An air cylinder's rod moves a blender's outlet gate beneath the trough, inside a removable guard of 1.5 mm sheet folded to a channel, and this piece holds the channel's front end and closes it to fingers. It stands on the underside of a curved pan of 561.6 mm outer radius; below the pan's lowest line, the channel's floor is at 57.9 mm and its M5 side screws are at 21.4 mm, and the channel is 72 mm wide inside. Along the trough from the outlet's centre, the channel begins at 261 mm, a slot in the pan at 278 mm, and the rod's moving parts come as near as 285 mm; the guard weighs about 1 kg, and 30 pieces are needed a year.

One plate set across the channel does both jobs: it fills the opening and gives the side screws something to hold in.

It is 72 mm wide, so the channel's sides lie against its edges. It reaches 56.4 mm below the pan, which leaves 1.5 mm over the channel's floor, too little for a finger. The lower corners are rounded to 5 mm.

The screws go into the plate's edges, and this sets the thickness. In 10 mm plate, an M5 thread keeps 2.5 mm of metal on each side. The holes are 11 mm deep. The plate also fits between the channel's front and the slot in the pan, which are 17 mm apart.

The top edge follows the pan's radius. It is laser-cut with the rest of the outline from stainless plate, so only the two threads remain to be made.

The part in build123d (millimetres):

```python
"""Guard lug.

The origin is on the axis of the pan's curve, 561.6 mm above the pan's lowest line, and in the plate's
front face, 265 mm from the outlet's centre; z points up, and y along the trough, away from the outlet.
"""

from math import hypot
from build123d import *

SIDES = (-1, 1)
DOWN = (Align.CENTER, Align.CENTER, Align.MAX)
CUT = Mode.SUBTRACT
SHEET = 3  # the pan's thickness
PLATE = 10  # this plate's thickness
TROUGH_R = 533.5
WALL = 6
SHELL_R = TROUGH_R + WALL
RAIL_W = 25
RAIL_T = 18
GATE_SHIM_T = 1  # shims between the trough's rails and the pan
PAN_R = hypot(SHELL_R + RAIL_T + GATE_SHIM_T, RAIL_W / 2)  # it bears on the shims' edges
ROD_R = 583
BRACKET_W = 72
ROD_GUARD_SCREW_R = ROD_R
ROD_GUARD_R = ROD_R + 38


def on(at, z, x=None):
    """A place whose z axis points along z."""
    return Plane(at, x_dir=x, z_dir=z).location


X = Vector(1, 0, 0)


def saddle(r, w, low):
    """A plate that stands on a shell of radius r."""
    with BuildPart() as p:
        with BuildSketch(Plane.XZ) as s:
            Rectangle(w, low, align=(Align.CENTER, Align.MAX))
            fillet(s.vertices().group_by(Axis.Y)[0], 5)
            Circle(r, mode=CUT)
        extrude(amount=-PLATE)
    return p.part


r = PAN_R + SHEET

with BuildPart() as p:
    add(saddle(r, BRACKET_W, ROD_GUARD_R - 3))
    with Locations(*[on((s * BRACKET_W / 2, PLATE / 2, -ROD_GUARD_SCREW_R), s * X) for s in SIDES]):
        Cylinder(5 / 2, 11, align=DOWN, mode=CUT)

result = p.part
```
